Please design the shaft that carries drive from a belt pulley to a mitre gear in a robot's wrist. Distances run outward from the point where the two gear axes cross.

- Mitre gear: bore 10 mm with a 3 mm keyway, back face at 28. An M4 set screw in its hub, at 23 and opposite the keyway, holds it on the shaft. The mating gear's 10 mm shaft crosses at right angles, starting 12 mm from the same point.
- Two 6902 bearings, bore 15 mm, at 30 to 37 and 54 to 61; their inner rings' shoulders are 19.2 mm across. A sleeve fills the space between them.
- A seal sleeve, bore 15.1 mm, from 61 to 70.
- Pulley: bore 14 mm with a 5 mm keyway, from 70 to 82. A disc with a 5.5 mm hole closes its end.

Everything from the first bearing outward must be clamped in one stack from the pulley's end. Peak torque is 1.8 N m, belt pull about 200 N and speed 2,800 rpm. One per robot makes 300 a year.

The stack needs one fixed stop near the gear and a screw at the other end. So the shaft has a collar from 28 to 30 mm, with the gear's back against one side and the first bearing against the other. At Ø18 it stays inside the inner ring's shoulder.

From there the diameters only step down, so all parts slide on from the pulley's end: 14.98 mm through bearings and seal sleeve, then 13.98 mm for the pulley. The shaft stops at 81.5 mm, half a millimetre inside the pulley, so the M5 end screw clamps the stack and not the shaft.

The gear seat is 9.98 mm and begins at 12 mm, which leaves about 10 mm to the crossing shaft. It is the weakest place: with its 1.8 mm keyseat, taken as a round of 8.2 mm, it carries 17 MPa of shear at 1.8 N m. The tooth force, about 140 N some 13 mm away, adds 35 MPa of bending. Plain C45 is ample, turned from bar, with both keyseats milled for keys 10 mm long.

The model, in FreeCAD:

```python
"""J6 shaft."""

import math
import FreeCAD as App
import Part
from FreeCAD import Vector

X, Z, ORIGIN = Vector(1, 0, 0), Vector(0, 0, 1), Vector(0, 0, 0)
PITCH = {3: 0.5, 4: 0.7, 5: 0.8, 6: 1, 8: 1.25, 10: 1.5, 12: 1.75, 16: 2}
TAP_DRILL = {3: 2.5, 4: 3.3, 5: 4.2, 6: 5, 8: 6.8, 10: 8.5, 12: 10.2, 16: 14}
KEY = {10: (3, 3, 1.8), 14: (5, 5, 3), 22: (6, 6, 3.5), 35: (10, 8, 5)}  # DIN 6885: wide, high, depth in the shaft
DRILL_POINT = 140
MOTOR_SHAFT_L = 30
BEARING_BORE = 15
MITRE_BORE = 10
MITRE_BACK = 28


def spun(profile):
    """A solid of revolution about Z from (radius, height) points."""
    points = [Vector(r, 0, z) for r, z in profile]
    return Part.Face(Part.makePolygon(points + points[:1])).revolve(ORIGIN, Z, 360)


def tapped(size, depth, top):
    """The tool for a blind tapped hole that goes down from the height top."""
    core = TAP_DRILL[size]
    deep = depth + 2.5 * PITCH[size]
    point = core / 2 / math.tan(math.radians(DRILL_POINT / 2))
    return spun([
        (0, top + 0.5),
        (size / 2, top + 0.5),
        (size / 2, top - depth),
        (core / 2, top - depth),
        (core / 2, top - deep),
        (0, top - deep - point),
    ])


LEDGE_Y = 52
BREAK = 0.4


def keyseat(shaft, z, length):
    wide, _, deep = KEY[shaft]
    floor, r = shaft / 2 - deep, wide / 2
    low, high = z - length / 2 + r, z + length / 2 - r
    a, b = Vector(floor, r, low), Vector(floor, r, high)
    c, d = Vector(floor, -r, high), Vector(floor, -r, low)
    slot = Part.Wire([
        Part.LineSegment(a, b).toShape(),
        Part.Arc(b, Vector(floor, 0, high + r), c).toShape(),
        Part.LineSegment(c, d).toShape(),
        Part.Arc(d, Vector(floor, 0, low - r), a).toShape(),
    ])
    return Part.Face(slot).extrude(X * shaft)


PULLEY_HUB = 6
PULLEY_L = 18
PULLEY_KEY_Z = 11.5
PULLEY_ON_MOTOR = MOTOR_SHAFT_L - PULLEY_L  # the motor's pulley is flush with the end of the motor's shaft, and this shaft's pulley lies in line with it
PULLEY_Y = LEDGE_Y + PULLEY_ON_MOTOR
COLLAR_D = 18
INNER_BEARING = MITRE_BACK + 2
SHORT_KEY = 10
SLIP = 0.02
MITRE_SEAT, JOURNAL, KEYED = MITRE_BORE - SLIP, BEARING_BORE - SLIP, 14 - SLIP
SHAFT_END, PULLEY_KEY, MITRE_KEY = PULLEY_Y + PULLEY_L - 0.5, PULLEY_Y + PULLEY_KEY_Z, MITRE_BACK - 7
SEAL_END = PULLEY_Y + PULLEY_HUB - 0.5  # a lip seal here parts the grease of each wrist shaft from its belt
SHAFT_START = 12

shaft = spun([
    (0, SHAFT_START),
    (MITRE_SEAT / 2 - BREAK, SHAFT_START),
    (MITRE_SEAT / 2, SHAFT_START + BREAK),
    (MITRE_SEAT / 2, MITRE_BACK),
    (COLLAR_D / 2 - BREAK, MITRE_BACK),
    (COLLAR_D / 2, MITRE_BACK + BREAK),
    (COLLAR_D / 2, INNER_BEARING - BREAK),
    (COLLAR_D / 2 - BREAK, INNER_BEARING),
    (JOURNAL / 2, INNER_BEARING),
    (JOURNAL / 2, SEAL_END - (JOURNAL - KEYED) / 2),
    (KEYED / 2, SEAL_END),
    (KEYED / 2, SHAFT_END - BREAK),
    (KEYED / 2 - BREAK, SHAFT_END),
    (0, SHAFT_END),
])

for d, z in [(MITRE_BORE, MITRE_KEY), (14, PULLEY_KEY)]:
    shaft = shaft.cut(keyseat(d, z, SHORT_KEY))

# end screw
shaft = shaft.cut(tapped(5, 9, SHAFT_END))

result = shaft
Part.show(result)
```
